Three jointed shafts carry the drive through our 1:10 truck, and each must give a little in length. This piece is the sliding end: a universal joint's fork on one side, a driven slide on the other.

Take the joint's centre as zero. The joint has an 8 mm cube with a steel pin, 3.96 mm thick and 16 long, on which this fork turns. The opposite fork has ears 8.4 mm apart, and on assembly this fork's ears must pass sideways between them. The joint bends up to 14.5°.

The slide enters a tube with a hexagonal socket, 10.3 mm across flats. Its mouth, coned at 45° to 12.4 mm across, is at 13.6 mm and its floor at 23.5 mm.

Torque peaks at 1.2 N m; speed is up to 620 rpm. Dust reaches the joint. Make 90 a year.

Passing between ears 8.4 mm apart limits the width of mine, so they are 7.6 mm wide round the pin. Only behind it do they grow, to 10.6 mm at the root. At 1.2 N m each ear takes 1.2 / 0.0127 = 94 N, and a 4.2 mm pin hole leaves 1.7 mm beside it.

That rules out a filament print, whose standing ears could part between layers. PA12 from a powder printer has nearly the same strength in every direction. I estimate 32 MPa at the ear, against about 48 for the material, to be confirmed by test.

The fork is 17 mm across with an 8.4 mm slot for the cube. It tapers into a hexagon 10 mm across flats, which slides with 0.15 mm on each side. The hexagon ends at 22 mm: 8.4 mm lie inside the tube, and 1.5 mm remain before the floor. Its end is chamfered to find the socket.

The model, in FreeCAD:

```python
"""Sliding yoke."""

import math

import FreeCAD as App
import Part
from FreeCAD import Vector

PLAY = 0.2
LEAD_IN = 0.4
YOKE_D = 17
YOKE_GAP = 8.4
YOKE_EAR = 7.6
THROAT = 7.5
BIG_PIN = 4
EAR_NECK = 4.5
EAR_ROOT = 10.6
SLIDE = 10
SLIDE_TO = 22
X, Z = Vector(1, 0, 0), Vector(0, 0, 1)


def both_sides(half):
    """A half outline, completed by its mirror image in the first coordinate."""
    return [*half, *[(-u, v) for u, v in reversed(half) if u]]


def hexagon(across_flats, z):
    radius = across_flats / 2 / math.cos(math.pi / 6)
    corners = [
        Vector(radius * math.cos(i * math.pi / 3), radius * math.sin(i * math.pi / 3), z)
        for i in range(6)
    ]
    return Part.Face(Part.makePolygon([*corners, corners[0]]))


def yoke_ears(pin, end):
    """The printed fork of a Hooke joint: its centre is the origin, its pin lies along X and its hub along Z."""
    outline = both_sides([(YOKE_EAR / 2, 0), (YOKE_EAR / 2, EAR_NECK), (EAR_ROOT / 2, THROAT)])
    points = [Vector(-YOKE_D / 2, y, z) for y, z in outline]
    tip = Part.Arc(points[-1], Vector(-YOKE_D / 2, 0, -YOKE_EAR / 2), points[0]).toShape()
    ear = Part.Face(Part.Wire([*Part.makePolygon(points).Edges, tip]))
    ears = ear.extrude(X * YOKE_D)
    ears = ears.common(Part.makeCylinder(YOKE_D / 2, THROAT + YOKE_EAR, Vector(0, 0, -YOKE_EAR)))
    gap = Part.makeBox(YOKE_GAP, 2 * YOKE_D, THROAT + YOKE_EAR, Vector(-YOKE_GAP / 2, -YOKE_D, -YOKE_EAR))
    hole = Part.makeCylinder((pin + PLAY) / 2, 2 * YOKE_D, Vector(-YOKE_D, 0, 0), X)
    ears = ears.cut(gap).cut(hole)
    hub = Part.makeCylinder(YOKE_D / 2, end - THROAT, Vector(0, 0, THROAT))
    return ears.fuse(hub).removeSplitter()


yoke = yoke_ears(BIG_PIN, THROAT + 2)
cone = Part.makeCone(YOKE_D / 2, SLIDE / 2 - 0.5, 0.5 + (YOKE_D - SLIDE) / 2, Vector(0, 0, THROAT + 2))
slide = hexagon(SLIDE, THROAT).extrude(Z * (SLIDE_TO - THROAT))
slide = slide.makeChamfer(LEAD_IN, [e for e in slide.Edges if e.CenterOfMass.z > SLIDE_TO - 0.01])
yoke = yoke.fuse(cone).fuse(slide).removeSplitter()

result = yoke
Part.show(result)
```
